A drone's battery is changed in the field through the top of its nose. Design the lid, which comes off by hand and also carries the air-data and satellite equipment. Datum: x from the centre line, y forward, z up from the belly; mm.

- Opening: back edge y 90.7, sides x ±45.3, corner radius 8.3.
- Seam: z 60 to y 175, 54 at 235, 45 at 262, 32 at 282, 28 from 300 to the nose's end at 349.5; its bends are rounded to radius 40.
- Outside: flush with the fuselage and the wing, whose form is set.
- Ledges to latch under, edge x and underside z: ±39.5 and 54 at y 106; ±31 and 47 at y 243; ±27 and 23 at y 305. Once lifted in front, the lid may slide forward; until then, stops in the lower nose hold it, at y 308.1 to 310, from x ±25 outward and up to the seam.
- Clear the battery's plug, top z 69, at y 188.
- Satellite receiver, 42 across, 10 tall, centre y 228, base z 67.
- Pressure sensor, top face z 68, screw holes at x ±8.5, y 292.
- Air probe, 3 across with a 6 mm hub, on x 0, z 38; hub shoulder y 338.
- 12 a year.

Opening by hand rules out screws, so six snap arms are part of the lid. They hook outward: squeezing the thin sides draws the four front arms off their ledges, and the lid, lifted in front over the stops, then slides forward off the rear pair.

Each arm is 5 mm wide and 0.9 mm thick, with a 0.7 mm barb. The shortest is 9 mm long, so it strains by 1.5 × 0.9 × 0.7 / 9² = 1.2% as it snaps. PA12 takes that repeatedly if the layers run along the arm, so the lid is printed in powder lying on its side.

The shell is 0.74 mm thick with a shallow triangular grid inside, which leaves the sides soft enough to squeeze. The crown rises to z 84, which clears the receiver and plug.

A ring under the roof takes the top 5 mm of the receiver and stops it on a shoulder. The sensor hangs from two bosses. The probe goes in from inside, so that its hub's shoulder sets how far it stands out. Ring and bore leave 0.2 mm of play, so receiver and probe are glued in.

The model, in FreeCAD:

```python
"""Hatch."""

import math
import FreeCAD as App
import Part
from FreeCAD import Vector

BODY_SKIN = 0.74
CONE_SKIN, CONE_ROWS = 0.85, 4  # the skin of the fuselage's first rows, behind the hatch
RIB, GRID_Y = 0.72, 42  # triangular grid inside every skin: its width and first line
GRID_PITCH = 30
BODY_GRID_DEPTH = 2  # from the outside
EDGE, CAMBER, INCIDENCE = 0.9, 0.028, 2.5  # trailing edge
SEAMS = (97, 230, 417, 607)
HINGE_Y, HINGE_Z = 35, 48.5
CENTRE = [(-24, 238, -19, 33, 0), (-12, 238, -19, 33, 0), (0, 238, -19, 33, 0), (11, 238, -17, 33, 0),
          (21, 237, -12, 33, 0), (29.5, 233.5, -8.5, 32.5, 0), (37, 224, -6.3, 31, 0),
          (44, 210, -4.8, 28.6, 0), (53, 197.5, -3.7, 26.2, 0), (65, 187.5, -3, 24, 0), (80, 180.5, -2.5, 22.3, 0), (SEAMS[0], 177, -2, 21.5, 0)]
PANEL = [CENTRE[-1], (SEAMS[1], 170, 2, 20.2, 0), (SEAMS[2], 155, 10, 17.4, 0), (SEAMS[3], 137, 22, 13.8, 0)]
POD = [(-22, 9, 31, 49, 2, 2, 0), (-11, 12, 29.5, 49.7, 2, 2, 0), (5, 18, 26, 51, 2.2, 2, 0),
       (27, 25.5, 16.5, 53.2, 2.6, 2.4, 0.02), (55, 32, 6, 56.5, 3.2, 3.2, 0.06),
       (85, 35.5, 1, 61, 3.8, 4.4, 0.09), (115, 36.7, 0.1, 66.5, 4, 5.4, 0.1),
       (145, 37, 0, 72, 4, 6, 0.1), (175, 37, 0, 76.5, 4, 6, 0.1), (205, 37, 0, 80.3, 4, 6, 0.1),
       (235, 36.8, 0.2, 83, 4, 6, 0.1), (262, 36.2, 1.2, 84, 4, 6, 0.1), (285, 35.2, 3.8, 82, 3.8, 6, 0.09), (304, 33.4, 8, 76.5, 3.5, 5.8, 0.07),
       (319, 30.3, 13.3, 69, 3.2, 5.3, 0.05), (331, 25.8, 18.8, 61, 2.9, 4.5, 0.03),
       (340.5, 19.3, 24.5, 53, 2.6, 3.5, 0.01), (346.5, 11.8, 29.8, 46.2, 2.2, 2.6, 0),
       (349.5, 4, 35, 41, 2, 2, 0)]
HATCH_HALF = 45
HATCH_BACK = 91
HATCH_CORNER = 8
SHELF = 4
RIM = 1.2
PARTING = [(80, 60), (175, 60), (235, 54), (262, 45), (282, 32), (300, 28), (360, 28)]  # y, z
HATCH_CLIPS = [(106, HATCH_HALF - SHELF - 1.5, 54, 63), (243, 31, 47, 58), (305, 27, 23, 34)]  # y, catch edge x, catch z, root z
NOSE_FRAME, LAST_FRAME = GRID_Y + 5 * GRID_PITCH, GRID_Y + 9 * GRID_PITCH + RIB / 2
SIDE_X = 26  # where the grid of the crown ends
PITOT_Z = 38
PITOT_SEAT = 338
PITOT_D = 3
PITOT_HUB = (6, 8)
LEAD_IN = 0.4
CLIP_WIDE, CLIP_THICK, BARB, CLIP_PLAY = 5, 0.9, 0.7, 0.2
GPS_Y, GPS_Z, GPS_D, GPS_TALL = 228, 67, 42, 10
SENSOR_Y, SENSOR_Z, SENSOR_SCREW_X = 292, 68, 8.5


def block(x0, x1, y0=-600, y1=600, z0=-100, z1=250):
    return Part.makeBox(x1 - x0, y1 - y0, z1 - z0, Vector(x0, y0, z0))


def along_y(d, y0, y1, x=0, z=0):
    return Part.makeCylinder(d / 2, y1 - y0, Vector(x, y0, z), Vector(0, 1, 0))


def along_z(d, z0, z1, x=0, y=0):
    return Part.makeCylinder(d / 2, z1 - z0, Vector(x, y, z0))


def lead_in(d, mouth, way):
    """The chamfer at the mouth of a bore that runs in along way."""
    return Part.makeCone(d / 2 + 2 * LEAD_IN, d / 2 - LEAD_IN, 3 * LEAD_IN, mouth - way * LEAD_IN, way)


def prism(points, way):
    return Part.Face(Part.makePolygon([*points, points[0]])).extrude(way)


def both_hands(half):
    """A right half and its mirror image."""
    return half.fuse(half.mirror(Vector(0, 0, 0), Vector(1, 0, 0))).removeSplitter()


OUTER, INNER, CORE = range(3)  # outside of the skin, inside of the skin, crest of the ribs
STEPS, INNER_STEPS, HOOP_STEPS = 6, 8, 16  # spline spans on each side of a wing section, outside and inside, and round half the fuselage


def half_depth(thick, f):
    """Half the thickness of a NACA four-digit section at the fraction f of its chord."""
    return 5 * thick * (0.2969 * math.sqrt(f) - 0.126 * f - 0.3516 * f**2 + 0.2843 * f**3 - 0.1036 * f**4) + EDGE / 2 * f


def cambered(row, y):
    """Height of the wing's mean line, which passes through the aileron hinge at every station."""
    _, le, te, _, rise = row
    arch = lambda at: CAMBER * (le - te) * (f := (le - at) / (le - te)) * (1 - f) * (4.9 - 2 * f)
    return HINGE_Z + rise + (y - HINGE_Y) * math.tan(math.radians(INCIDENCE)) + arch(y) - arch(HINGE_Y)


def row_at(rows, x):
    a, b = next((pair for pair in zip(rows, rows[1:]) if x <= pair[1][0]), rows[-2:])
    return [u + (v - u) * (x - a[0]) / (b[0] - a[0]) for u, v in zip(a, b)]


def last_fraction(thick, least):
    """The part of a section's chord behind which less than least is left to each side."""
    return max(k / 1000 for k in range(300, 1001) if half_depth(thick, k / 1000) >= least)


def foil(row, sunk=0, least=0):
    """Points of a wing section, from the lower trailing edge round the nose. It is thinner by sunk, and ends where less than least is left."""
    x, le, te, thick, _ = row
    end = last_fraction(thick, least)
    points = []
    for k in range(-STEPS, STEPS + 1):
        f = end * (k / STEPS) ** 2
        y = le - (le - te) * f - 1.5 * sunk * max(1 - f / 0.3, 0) ** 2
        points.append(Vector(x, y, cambered(row, y) + math.copysign(half_depth(thick, f) * (1 - sunk / half_depth(thick, max(f, 0.3))), k)))
    return points


def spline(points, tangents=None):
    """A cubic spline through points at the parameters 0, 1, 2...; tangents are its derivatives at both ends."""
    curve = Part.BSplineCurve()
    knots = [float(k) for k in range(len(points))]
    if tangents is None:
        curve.interpolate(Points=points, Parameters=knots)
        return curve
    last = len(points) - 1
    slopes, weights = [tangents[0]], [0.0]
    for k in range(1, last):
        weights.append(1 / (4 - weights[-1]))
        slopes.append(((points[k + 1] - points[k - 1]) * 3 - slopes[-1]) * weights[-1])
    slopes.append(tangents[1])
    for k in range(last - 1, 0, -1):
        slopes[k] = slopes[k] - slopes[k + 1] * weights[k]
    poles = [points[0], points[0] + slopes[0] * (1 / 3),
             *(points[k] * 2 - points[k + 1] + (slopes[k] * 2 + slopes[k + 1]) * (1 / 3) for k in range(1, last)),
             points[last] - slopes[last] * (1 / 3), points[last]]
    curve.buildFromPolesMultsKnots(poles, [4] + [1] * (last - 1) + [4], knots, False, 3)
    return curve


def on_skin_curve(row, least):
    """Points of a wing section's outer curve itself, so that the wall under it comes out even."""
    curve, end = spline(foil(row)), math.sqrt(last_fraction(row[3], least))
    return [curve.value(STEPS * (1 + end * k / INNER_STEPS)) for k in range(-INNER_STEPS, INNER_STEPS + 1)]


def hoop(row):
    """Points of the right half of a fuselage section, from crown to keel."""
    y, half, keel, crown, below, above, lean = row
    points = []
    for k in range(HOOP_STEPS + 1):
        c, s = math.sin(k * math.pi / HOOP_STEPS), math.cos(k * math.pi / HOOP_STEPS)
        n = below + (above - below) * (1 + s) / 2
        r = (abs(c) ** n + abs(s) ** n) ** (-1 / n)
        points.append(Vector(half * r * c * (1 - lean * r * s), y, (keel + crown) / 2 + (crown - keel) / 2 * r * s))
    return points


def moved_in(rings, depth, nose=0):
    """The points of a loft's sections, moved square to its surface; the one on a leading edge goes further by nose."""
    step = lambda items, i: (items[max(i - 1, 0)], items[min(i + 1, len(items) - 1)])
    out = []
    for j, ring in enumerate(rings):
        before, after = step(rings, j)
        out.append([p - (step(ring, k)[1] - step(ring, k)[0]).cross(after[k] - before[k]).normalize() * (depth + nose * (k == INNER_STEPS))
                    for k, p in enumerate(ring)])
    return out


def in_section(outside, inside):
    """The point in the plane of its own section that lies as deep under the surface as inside does."""
    shift = inside - outside
    flat = Vector(0, shift.y, shift.z)
    return outside + flat * (shift.Length / flat.Length) ** 2


def lofted(rings, tangents=lambda ring: None):
    wires = [Part.Wire([spline(r, tangents(r)).toShape(), Part.makeLine(r[-1], r[0])]) for r in rings]
    return Part.makeLoft(wires, True, False, False, 8)


def wing_sections(rows, layer):
    if layer == OUTER:
        return [foil(r) for r in rows]
    if layer == CORE:
        return [foil(r, BODY_GRID_DEPTH, BODY_GRID_DEPTH + 0.3) for r in rows]
    outside = [on_skin_curve(r, BODY_SKIN + 0.3) for r in rows]
    return [list(map(in_section, outside[j], ring)) if j in (0, len(rows) - 1) else ring
            for j, ring in enumerate(moved_in(outside, BODY_SKIN, 0.15))]


def pod_form(layer):
    outside = [hoop(r) for r in POD]
    cone, rest = (moved_in(outside, (0, skin, BODY_GRID_DEPTH)[layer]) for skin in (CONE_SKIN, BODY_SKIN))
    rings = cone[:CONE_ROWS] + rest[CONE_ROWS : (None, -1, -3)[layer]]
    rings[0] = [Vector(p.x, POD[0][0], p.z) for p in rings[0]]
    rings[-1] = [Vector(p.x, min(q.y for q in rings[-1]), p.z) for p in rings[-1]]
    rings = [[Vector(p.x * (0 < k < HOOP_STEPS), p.y, p.z) for k, p in enumerate(r)] for r in rings]
    return lofted(rings, lambda r: [Vector(r[1].x, 0, 0), Vector(-r[-2].x, 0, 0)])


def fuselage_form(layer):
    """Right half of the fuselage, blended into the wing's centre section."""
    wing = lofted(wing_sections([*CENTRE, row_at(PANEL, 115), row_at(PANEL, 135)], layer))
    return wing.common(block(0, SEAMS[0] + 3 * layer)).fuse(pod_form(layer))


def rib_grid(x0, x1, y0, y1, first=GRID_Y):
    """Walls on a triangular grid, standing between x0 and x1 and from y0 to y1; first is the y of one of its lines."""
    side, radius = 2 * GRID_PITCH / math.sqrt(3), 2 * GRID_PITCH / 3 - RIB
    rows = range(math.floor((y0 - first) / GRID_PITCH), math.ceil((y1 - first) / GRID_PITCH))
    columns = range(math.floor(2 * x0 / side), math.ceil(2 * x1 / side) + 1)
    triangles = []
    for i in columns:
        for j in rows:
            up = (i + j) % 2
            x, y = i * side / 2, first + GRID_PITCH * (j + (1 if up else 2) / 3)
            angles = [math.radians((90 if up else -90) + 120 * k) for k in range(3)]
            corners = [Vector(x + radius * math.cos(a), y + radius * math.sin(a), -20) for a in angles]
            triangles.append(Part.Face(Part.makePolygon([*corners, corners[0]])))
    grid = Part.makePlane(x1 - x0, y1 - y0, Vector(x0, y0, -20)).cut(triangles)
    return [face.extrude(Vector(0, 0, 150)) for face in grid.Faces]


def ribbed_room(inner, core, walls, solid):
    """The air inside a skin. The core cuts the walls down to shallow ribs; solid is what else stands inside."""
    ribs = walls.cut(core)
    room = inner.cut([*ribs.Solids, *solid])
    return max(room.Solids, key=lambda s: s.Volume)  # closed crumbs between the ribs print solid


def clip(catch, way, over, length):
    """A snap arm that comes along way from its root, length behind the edge at catch, and hooks BARB past that edge toward over."""
    outline = [(-length - 1, 1), (-length, 1), (-length, -0.1), (CLIP_PLAY, -0.1), (CLIP_PLAY, BARB),
               (0.9, BARB), (3, -0.2), (3, -0.1 - CLIP_THICK), (-length - 1, -0.1 - CLIP_THICK)]
    wide = way.cross(over) * CLIP_WIDE
    return prism([catch + way * a + over * b - wide * 0.5 for a, b in outline], wide)


def hatch_plan(grown=0):
    """All that lies under the hatch's outline."""
    half = HATCH_HALF + grown
    plan = Part.makeBox(2 * half, 300, 120, Vector(-half, HATCH_BACK - grown, -10))
    return plan.makeFillet(HATCH_CORNER + grown, [e for e in plan.Edges if e.BoundBox.ZLength > 100])


def above_parting(lift=0):
    """All above the seam between the hatch and what it lies on."""
    seam = [Vector(-60, y, z + lift) for y, z in PARTING]
    radius = 40
    edges, start = [], seam[0]
    for before, corner, after in zip(seam, seam[1:], seam[2:]):
        back, on = (before - corner).normalize(), (after - corner).normalize()
        half = back.getAngle(on) / 2
        first = corner + back * (radius / math.tan(half))
        middle = corner + (back + on).normalize() * (radius / math.sin(half) - radius)
        last = corner + on * (radius / math.tan(half))
        edges += [Part.makeLine(start, first), Part.Arc(first, middle, last).toShape()]
        start = last
    top = [Vector(-60, PARTING[-1][0], 120), Vector(-60, PARTING[0][0], 120)]
    edges += Part.makePolygon([start, seam[-1], *top, seam[0]]).Edges
    return Part.Face(Part.Wire(edges)).extrude(Vector(120, 0, 0))


clips = [clip(Vector(x, y, z), Vector(0, 0, -1), Vector(1, 0, 0), root - z) for y, x, z, root in HATCH_CLIPS]
walls = [*rib_grid(-5, HATCH_HALF + 2, HATCH_BACK - 2, NOSE_FRAME + RIB / 2),
         *rib_grid(-5, SIDE_X + 1, NOSE_FRAME - RIB / 2, LAST_FRAME), block(-5, 50, 200, 400).cut(above_parting(RIM))]
walls = walls[0].fuse(walls[1:]).removeSplitter().common(above_parting(-2))
seat = along_z(GPS_D + 2, GPS_Z + 5, 100, 0, GPS_Y).cut([along_z(GPS_D + 0.2, GPS_Z, GPS_Z + GPS_TALL, 0, GPS_Y),
                                                         along_z(GPS_D - 3, GPS_Z, 100, 0, GPS_Y)])  # for the satellite receiver
solid = [seat, along_z(5, SENSOR_Z, 100, SENSOR_SCREW_X, SENSOR_Y), along_y(PITOT_HUB[0], PITOT_SEAT, 360, 0, PITOT_Z), *clips,
         *(block(x, HATCH_HALF + 1, y - 3, y + 3, root, root + 1.6) for y, x, _, root in HATCH_CLIPS)]
zone = lambda wall: hatch_plan(-wall).common(above_parting(-wall))

p = fuselage_form(OUTER).common(zone(0))
p = p.cut(along_z(1.7, SENSOR_Z - 1, SENSOR_Z + 6, SENSOR_SCREW_X, SENSOR_Y))
p = p.fuse(clips)
p = p.cut(ribbed_room(fuselage_form(INNER).common(zone(BODY_SKIN)), fuselage_form(CORE), walls, solid))

result = both_hands(p).cut([along_y(PITOT_D + 0.2, PITOT_SEAT - 1, 360, 0, PITOT_Z),
                            lead_in(PITOT_D + 0.2, Vector(0, PITOT_SEAT, PITOT_Z), Vector(0, 1, 0))])
Part.show(result)
```
